This control surface steers a survey drone in pitch and yaw from the left leg of its tail, swinging 22° each way in a gap 180 mm long. Measured up the leg from the gap's lower end, its three hinges sit at 30, 90 and 150 mm, on a line that runs 27 mm aft over the gap's length and is square to its ends, each with a 2.6 mm knuckle and a leaf 12 mm wide, 12 mm long and 1 mm thick to be held in the surface; the tail's section is 10.5 mm deep at the hinge line at the lower end and 7 mm at the upper, and runs out over 46 and 31 mm to a 1 mm trailing edge. A servo rod pulls on the outer side at 22 mm, 16 mm from the hinge line, with up to 31 N, on a ball whose centre stands 3.2 mm off the upper face of whatever it is bolted to with an M2 screw, and each of the 50 aircraft a year needs one.

Weight behind a hinge invites flutter, so the surface is a hollow PA12 shell, sintered with a 0.8 mm skin. It is 178 mm long and leaves 1 mm at each end.

The nose is rounded about the hinge pin, which keeps the gap to the leg nearly constant as it swings. At each hinge a notch clears the knuckle and lets the fixed leaf swing 26° each way, a little past the 22° needed. Behind it a solid block holds a slot for the leaf, with 0.2 mm for glue all round and a widened mouth.

The horn is part of the print: 2 mm thick, 16 mm wide at its root and standing on a 4 mm rib. At 31 N its root sees about 5 MPa in bending, and 6 MPa in shear because the ball sits to one side. Beside the ball the horn is only 8 mm wide, and the shear there is about 14 MPa, half of what sintered PA12 bears. The lowest hinge is only 12 mm away and takes the rod's pull, so the shell hardly bends. No hinge holds it against twist, though: with the full 31 N working against the air, the upper end lags by about 2°.

Openings in both ends let the powder out, and a blade clears the slots.

CAD program (CadQuery, mm):

```python
"""Ruddervator left. The right one is drawn, with x up the leg and the gap's lower end at x = 28, and then mirrored, so that up the leg is -x; aft is -y, and the outer side -z."""

import math
import cadquery as cq

SKIN, RIB, EDGE = 0.8, 0.8, 1.0  # wall, rib, trailing edge
BOND = 0.2
SLOT_PLAY = 0.3
LEG_ANGLE = 45
TAIL_HEIGHT = 185
TAIL_BEND_R = 40
LEG_NOSE, LEG_CHORD, LEG_THICK = -570, 162, 0.105
TOP_NOSE, TOP_CHORD, TOP_THICK = -655, 93, 0.10
LEG_STRAIGHT = TAIL_HEIGHT / math.sin(math.radians(LEG_ANGLE)) - TAIL_BEND_R * math.tan(math.radians(LEG_ANGLE / 2))
RUDDER_X = (28, 208)
RUDDER_HINGE = 0.70
RUDDER_HORN_X = 46
RUDDER_HINGES = (58, 118, 178)
HINGE_W = 12
LEAF_L = 12
LEAF_T = 1
KNUCKLE_D = 2.6
END_GAP = 0.5
SURFACE_GAP = 1
NOSE_GAP = 0.6
HORN_ROOT = 4
SLOT_WALL = 1.4
SLOT_MOUTH = 0.6
NOTCH_ANGLE = 26
ARM = 16
ARM_T = 2


def leg(x):
    """The nose, chord and relative thickness of the leg's section at x."""
    k = x / LEG_STRAIGHT
    chord = LEG_CHORD + (TOP_CHORD - LEG_CHORD) * k
    return LEG_NOSE + (TOP_NOSE - LEG_NOSE) * k, chord, (LEG_CHORD * LEG_THICK * (1 - k) + TOP_CHORD * TOP_THICK * k) / chord


def half_depth(x, y):
    nose, chord, thick = leg(x)
    s = max((nose - y) / chord, 0)
    return 5 * thick * chord * (0.2969 * s**0.5 - 0.126 * s - 0.3516 * s**2 + 0.2843 * s**3 - 0.1036 * s**4) + EDGE * s / 2


def foil_point(x, t, inset=0):
    """t runs from -1 at the lower trailing edge through the nose to 1 at the upper one."""
    nose, chord, _ = leg(x)

    def on_skin(u):
        y = nose - chord * u * u
        return cq.Vector(x, y, math.copysign(half_depth(x, y), u))

    way = (on_skin(t + 1e-4) - on_skin(t - 1e-4)).normalized()
    return on_skin(t) + cq.Vector(0, -way.z, way.y) * inset


def foil_end(x, inset, depth=2.0):
    """Where a hollow section ends: the room between the skins has closed to this depth."""
    if inset <= 0:
        return 1
    nose, chord, _ = leg(x)
    lo, hi = 0.6, 1
    for _ in range(20):
        t = (lo + hi) / 2
        lo, hi = (t, hi) if half_depth(x, nose - chord * t * t) > inset + depth / 2 else (lo, t)
    return lo


def foil_curve(x, t0, t1, inset, count):
    points = [foil_point(x, t0 + (t1 - t0) * k / count, inset) for k in range(count + 1)]
    return cq.Edge.makeSpline(points, parameters=[float(k) for k in range(count + 1)])


def hinge_point(x):
    nose, chord, _ = leg(x)
    return cq.Vector(x, nose - RUDDER_HINGE * chord, 0)


HINGE_WAY = (hinge_point(RUDDER_X[1]) - hinge_point(RUDDER_X[0])).normalized()
AHEAD = cq.Vector(-HINGE_WAY.y, HINGE_WAY.x, 0)


def on_hinge(x):
    """A workplane on the hinge line: x along the hinge, y ahead."""
    return cq.Workplane(cq.Plane(hinge_point(x), HINGE_WAY, (0, 0, 1)))


def across_hinge(x):
    """A workplane square to the hinge line: x ahead, y up."""
    return cq.Workplane(cq.Plane(hinge_point(x), AHEAD, HINGE_WAY))


def tangent_point(point, centre, r, side):
    """Where a line from a point touches a circle; side is 1 for the touch counterclockwise of the point, -1 for the other."""
    dx, dy = point[0] - centre[0], point[1] - centre[1]
    a = math.atan2(dy, dx) + side * math.acos(r / math.hypot(dx, dy))
    return centre[0] + r * math.cos(a), centre[1] + r * math.sin(a)


def surface_wire(x, inset=0):
    """A section of a control surface: the aerofoil behind the hinge, with a round nose about the pin."""
    at = hinge_point(x)
    start, end = math.sqrt(RUDDER_HINGE), foil_end(x, inset)
    upper, lower = foil_curve(x, start, end, inset, 6), foil_curve(x, -end, -start, inset, 6)
    nose = cq.Edge.makeThreePointArc(lower.endPoint(), at + cq.Vector(0, half_depth(x, at.y) - inset, 0), upper.startPoint())
    return cq.Wire.assembleEdges([lower, nose, upper, cq.Edge.makeLine(upper.endPoint(), lower.startPoint())])


def surface_loft(x0, x1, inset=0):
    return cq.Workplane(obj=cq.Solid.makeLoft([surface_wire(x, inset) for x in (x0, x1)], True))


def surface_gap(x0, x1):
    """All that lies behind the wall ahead of a control surface, with ends square to its hinge."""
    wall = [hinge_point(x) + AHEAD * (half_depth(x, hinge_point(x).y) + NOSE_GAP) for x in (x0, x1)]
    corners = [*wall[::-1], *(q - AHEAD * 70 for q in wall)]
    return cq.Workplane("XY").polyline([(p.x, p.y) for p in corners]).close().extrude(20, both=True)


def leaf_block(x):
    """What stays solid round the slot of a leaf."""
    return on_hinge(x).center(0, -RIB / 2).box(HINGE_W + 2 * SLOT_WALL, 2 * LEAF_L + RIB, 30)


def leaf_slot(x, mouth):
    """The slot for a leaf, with a bond line all round; its lead-in begins at mouth from the pin."""
    half, funnel = LEAF_T / 2 + BOND, LEAF_T / 2 + BOND + SLOT_MOUTH
    side = [(0, funnel), (-mouth, funnel), (-mouth - SLOT_MOUTH, half), (-LEAF_L, half)]
    return (
        across_hinge(x)
        .polyline(side + [(y, -z) for y, z in side[::-1]])
        .close()
        .extrude(HINGE_W / 2 + BOND, both=True)
    )


def hinge_notch(x):
    """Room in a control surface's nose for the knuckle, and for the fixed leaf to swing."""
    a, tip, r = math.radians(NOTCH_ANGLE), LEAF_L + 0.5, KNUCKLE_D / 2 + SLOT_PLAY
    (y0, z0), (y1, z1) = (
        (tip * math.cos(a) - h * math.sin(a), tip * math.sin(a) + h * math.cos(a))
        for h in (-LEAF_T / 2, LEAF_T / 2)
    )
    yt, zt = tangent_point((y1, z1), (0, 0), r, 1)
    return (
        across_hinge(x)
        .moveTo(y0, -z0)
        .lineTo(y0, z0)
        .lineTo(y1, z1)
        .lineTo(yt, zt)
        .threePointArc((-r, 0), (yt, -zt))
        .lineTo(y1, -z1)
        .close()
        .extrude(HINGE_W / 2 + END_GAP, both=True)
    )


def horn():
    """The horn, from its root in the surface down to the round end about the rod's hole."""
    fore, aft_top, aft_low = (0, -1.5), (-16, -1.5), (-16, -2.5)
    return (
        across_hinge(RUDDER_HORN_X)
        .moveTo(*fore)
        .lineTo(*aft_top)
        .lineTo(*aft_low)
        .lineTo(*tangent_point(aft_low, (0, -ARM), 3, 1))
        .threePointArc((0, -ARM - 3), tangent_point(fore, (0, -ARM), 3, -1))
        .close()
        .extrude(ARM_T / 2, both=True)
    )


def control_surface():
    x0, x1 = RUDDER_X[0] + SURFACE_GAP, RUDDER_X[1] - SURFACE_GAP

    room = surface_loft(x0 - 9, x1 + 9, SKIN).intersect(surface_gap(x0 + 2, x1 - 2))
    for x in RUDDER_HINGES:
        room = room.cut(leaf_block(x))
    room = room.cut(on_hinge(RUDDER_HORN_X).box(HORN_ROOT, 2 * LEAF_L, 30))

    surface = surface_loft(x0 - 10, x1 + 10).intersect(surface_gap(x0, x1)).union(horn()).cut(room)
    for x in RUDDER_HINGES:
        surface = surface.cut(hinge_notch(x)).cut(leaf_slot(x, KNUCKLE_D / 2))
    surface = surface.cut(across_hinge(RUDDER_HORN_X).center(0, -ARM).circle(2.2 / 2).extrude(3, both=True))

    for x, way in ((x0, 1), (x1, -1)):  # powder comes out at the ends
        y = hinge_point(x).y - 7.5
        width = 4 if half_depth(x, y) > 3.2 else 3
        end = cq.Plane((x - 3 * way, y, 0), (0, 1, 0), (way, 0, 0))
        surface = surface.cut(cq.Workplane(end).slot2D(8, width).extrude(8))
    return surface


right = control_surface()

result = right.mirror("YZ")
```
